Two of these hold the foot of a stacker's lift cylinder on a steel cross member. The datum is the axis of the foot pin.

- Pin: 24.8 diameter, horizontal, through both pieces and the cylinder's eye, whose bore is 25.
- Eye: 31 wide; one piece stands on each side of it with 0.5 mm clearance.
- Cross member: a rectangular tube whose top face lies 35 below the pin axis. It is 120 wide across the pin, with corner radii of 12.
- Load: the cylinder pushes straight down. At the relief valve's 19 MPa on a 50 mm bore that is 37 kN, shared by the two.
- Both bores must line up in the finished assembly.
- Yearly need: 400.

Each lug takes 18.7 kN, pressed down onto the cross member, so the metal belongs below the pin. A 12 mm S355 plate gives a bearing pressure of 18,700 / (12 x 24.8) = 63 MPa.

The foot is 80 long and stands wholly on the tube's 96 mm flat, clear of its corner radii. Over 80 x 12 mm the load is about 20 MPa. From there the sides taper to a rounded head. Above the bore 11.5 mm of metal remains, which suffices because the cylinder hardly ever pulls.

The outline is laser cut. Welding would pull two finished bores out of line, so both lugs are welded to the cross member first and then drilled and reamed to 25 together. They are powder coated with the weldment, with both bores plugged: a coat 0.06 to 0.1 mm thick would narrow them by 0.12 to 0.2 mm, and the pin has only 0.2 mm of clearance.

The part in build123d (millimetres):

```python
"""Lug. One of the two that hold the cylinder's foot"""

from math import acos, sin, tan
from build123d import *

BASE_Z = 80
FOOT_Z = 115
LUG_T = 12


def outline(points):
    """A face through corners (u, v) or (u, v, radius)."""
    spots, ends = [Vector(*p[:2]) for p in points], []
    for k, p in enumerate(points):
        here, radius = spots[k], p[2] if len(p) > 2 else 0
        back, on = (spots[k - 1] - here).normalized(), (spots[(k + 1) % len(spots)] - here).normalized()
        half = acos(max(-1, min(1, back.dot(on)))) / 2
        reach = radius / tan(half) if radius else 0
        crown = here + (back + on).normalized() * (radius / sin(half) - radius) if radius else None
        ends.append((here + back * reach, crown, here + on * reach))
    edges = []
    for (start, crown, end), following in zip(ends, ends[1:] + ends[:1]):
        if crown is not None:
            edges.append(Edge.make_three_point_arc(start, crown, end))
        if (following[0] - end).length > 1e-6:
            edges.append(Edge.make_line(end, following[0]))
    face = Face(Wire(edges))
    return face if face.normal_at().Z > 0 else -face


def holes(spots, d):
    """Round holes in the sketch."""
    with Locations(*spots):
        Circle(d / 2, mode=Mode.SUBTRACT)


with BuildPart() as lug:
    with BuildSketch(Plane.XZ):
        add(outline([(-40, BASE_Z - FOOT_Z), (40, BASE_Z - FOOT_Z), (20, 24, 18), (-20, 24, 18)]))
        holes([(0, 0)], 25)
    extrude(amount=LUG_T / 2, both=True)

result = lug.part
```
